This part insulates and places the two brushes at the rear of a small 12 V motor. Datum: the rear plate's inner face, z into the motor, x toward a 3.3 mm notch in the can's rim, which must set the brushes' angle.

- Can: bore 22.8 mm, rim 24.8 mm outside.
- Magnets: rear ends at z = 7.2, centred on +y and -y.
- Steel rear plate, 0.8 mm thick: two 1.4 mm holes at (2.4, 8.7) and (-2.4, -8.7); 3.6 mm notches at +x and -x for the terminals; two curved slots, 0.9 mm wide at radius 4.9, centred on +x and -x and 60 degrees long between the centres of their round ends, through which pins hold the brushes apart during assembly.
- Terminals: 2 × 0.3 mm, at x = ±9.1, with shoulders at z = 1. They must not touch the plate.
- Commutator: 4 mm across, with its washer reaching z = 0.15.

The part must stay put without screws. Leads get soldered outside. 100,000 a year.

Insulation, pegs and slots in one piece make this a moulding, and PA6 is tough enough to be pressed in. It parts at the face on the rear plate.

The floor is 1 mm thick, so the terminals' shoulders rest at z = 1. A 6 mm hole clears the commutator. Lugs pass through the plate's notches and stand out 0.3 mm behind it, which keeps the terminals off the steel. One lug runs on as a key 3.2 mm wide. With 0.1 mm of play at 12 mm radius, it holds the angle within about a quarter of a degree.

Two 1.5 mm pegs press into the 1.4 mm holes. Nylon may relax, so two fingers, 6 mm wide, rise from the 0.9 mm wall to z = 6.9. They end 0.3 mm below the magnets, and the 0.7 mm pegs can't back out. The curved slots repeat those of the plate, for the assembly pins.

The model, in FreeCAD:

```python
"""Brush holder. Its two lugs carry the tags through the rear plate, and one runs on as the key."""

import FreeCAD as App
import Part
from FreeCAD import Vector
from math import cos, radians, sin, tan

LEAD = 0.3  # lead-in chamfer
SMALL_LEAD = 0.15
DRAFT = 1
CORE_DRAFT = 3
CAN_D = 24.4
CAN_L = 30.8
CAN_T = 0.8
FLARE = 0.2
PLATE_RECESS = 0.8
TAG_NOTCH_W = 3.6
KEY_W = 3.2
VENT_R, VENT_W, VENT_ANGLE = 4.9, 0.9, 60  # two pins through these slots hold the brushes apart while the cap goes on
PEG_AT, PEG_D = (2.4, 8.7), 1.4
PEG_OVER = 0.1  # the holder's nylon pegs are so much over their holes
MAGNET_L = 19
MAGNET_Z = -3
HOLDER_T, HOLDER_SKIRT, HOLDER_WALL, HOLDER_HOLE, HOLDER_PLAY = 1, 3, 0.9, 6, 0.25
FINGER_W, FINGER_GAP = 6, 0.3  # two fingers under the magnets keep the holder on its pegs
TAG_PITCH = 18.2
TAG_W = 2
TAG_T = 0.3
LUG_OUT = 0.3
PEGS = [PEG_AT, (-PEG_AT[0], -PEG_AT[1])]
CAN_BORE = CAN_D - 2 * CAN_T
RIM_R = CAN_D / 2 + FLARE
PLATE_Z = -CAN_L + PLATE_RECESS + CAN_T  # the rear plate's inner face; this and MAGNET_Z count from the can's front face, but the part is drawn from the plate
UP = Vector(0, 0, 1)
DOWN = Vector(0, 0, -1)


def lean(height, angle=DRAFT):
    """What a drafted wall moves sideways over its height."""
    return abs(height) * tan(radians(angle))


def section(*corners):
    """A half section to revolve, from corners (radius, z)."""
    points = [Vector(x, 0, z) for x, z in corners]
    return Part.Face(Part.makePolygon(points + points[:1]))


def rectangle(x, y, length, width, z):
    """A rectangular wire, centred on (x, y)."""
    a, b = length / 2, width / 2
    points = [Vector(x - a, y - b, z), Vector(x + a, y - b, z), Vector(x + a, y + b, z), Vector(x - a, y + b, z)]
    return Part.makePolygon(points + points[:1])


def polar(radius, angle, z=0):
    return Vector(radius * cos(radians(angle)), radius * sin(radians(angle)), z)


def tag_notches(play=0):
    middle = TAG_PITCH / 2 + TAG_NOTCH_W / 2
    x1, x2 = middle - TAG_NOTCH_W / 2, middle + TAG_NOTCH_W / 2
    h = (TAG_NOTCH_W - play) / 2
    curves = [
        Part.LineSegment(Vector(x1, -h, 0), Vector(x2, -h, 0)),
        Part.Arc(Vector(x2, -h, 0), Vector(x2 + h, 0, 0), Vector(x2, h, 0)),
        Part.LineSegment(Vector(x2, h, 0), Vector(x1, h, 0)),
        Part.Arc(Vector(x1, h, 0), Vector(x1 - h, 0, 0), Vector(x1, -h, 0)),
    ]
    notch = Part.Face(Part.Wire([curve.toShape() for curve in curves]))
    return [notch, notch.rotated(Vector(0, 0, 0), UP, 180)]


def vents(z):
    slots = []
    h = VENT_W / 2
    for middle in (0, 180):
        start, end = middle - VENT_ANGLE / 2, middle + VENT_ANGLE / 2
        a, b = polar(VENT_R + h, start, z), polar(VENT_R + h, end, z)
        c, d = polar(VENT_R - h, end, z), polar(VENT_R - h, start, z)
        curves = [
            Part.Arc(a, polar(VENT_R + h, middle, z), b),
            Part.Arc(b, polar(VENT_R, end, z) + polar(h, end + 90), c),
            Part.Arc(c, polar(VENT_R - h, middle, z), d),
            Part.Arc(d, polar(VENT_R, start, z) + polar(h, start - 90), a),
        ]
        slots.append(Part.Face(Part.Wire([curve.toShape() for curve in curves])))
    return slots


r = (CAN_BORE - HOLDER_PLAY) / 2
top, inner = MAGNET_Z - MAGNET_L - FINGER_GAP - PLATE_Z, r - HOLDER_WALL

holder = section(
    (HOLDER_HOLE / 2, 0),
    (r, 0),
    (r - lean(top), top - LEAD),
    (r - LEAD, top),
    (inner, top),
    (inner - lean(top), HOLDER_T),
    (HOLDER_HOLE / 2, HOLDER_T),
).revolve(Vector(0, 0, 0), UP, 360)
floor_corner = [
    e for e in holder.Edges
    if isinstance(e.Curve, Part.Circle)
    and abs(e.Curve.Center.z - HOLDER_T) < 1e-4
    and abs(e.Curve.Radius - (inner - lean(top))) < 1e-4
]
holder = holder.makeFillet(LEAD, floor_corner)

# fingers
z = HOLDER_T + HOLDER_SKIRT
wide = CAN_D + 2 * lean(top, CORE_DRAFT)
for x in (-(FINGER_W + CAN_D) / 2, (FINGER_W + CAN_D) / 2):
    core = Part.makeLoft([rectangle(x, 0, CAN_D, CAN_D, z), rectangle(x, 0, wide, wide, z + top)], True, True)
    holder = holder.cut(core)

# lugs
lug_l = CAN_T + LUG_OUT
within = Part.makeCylinder(r - SMALL_LEAD, lug_l, Vector(0, 0, 0), DOWN)
added = [notch.extrude(DOWN * lug_l).common(within) for notch in tag_notches(HOLDER_PLAY)]

# key
key_l = RIM_R - r + CAN_T
added.append(Part.makeBox(key_l, KEY_W, CAN_T, Vector(RIM_R - SMALL_LEAD - key_l, -KEY_W / 2, -CAN_T)))

# pegs
peg_l = CAN_T - 0.1
for x, y in PEGS:
    peg = Part.makeCylinder((PEG_D + PEG_OVER) / 2, peg_l, Vector(x, y, 0), DOWN)
    tip = [e for e in peg.Edges if abs(e.CenterOfMass.z + peg_l) < 1e-4]
    added.append(peg.makeChamfer(SMALL_LEAD, tip))

holder = holder.multiFuse(added).removeSplitter()

# vents and tag slots
for slot in vents(HOLDER_T):
    holder = holder.cut(slot.extrude(DOWN * top))
for x in (-TAG_PITCH / 2, TAG_PITCH / 2):
    holder = holder.cut(Part.makeBox(TAG_W, TAG_T, top, Vector(x - TAG_W / 2, -TAG_T / 2, HOLDER_T - top)))

result = holder.removeSplitter()
Part.show(result)
```
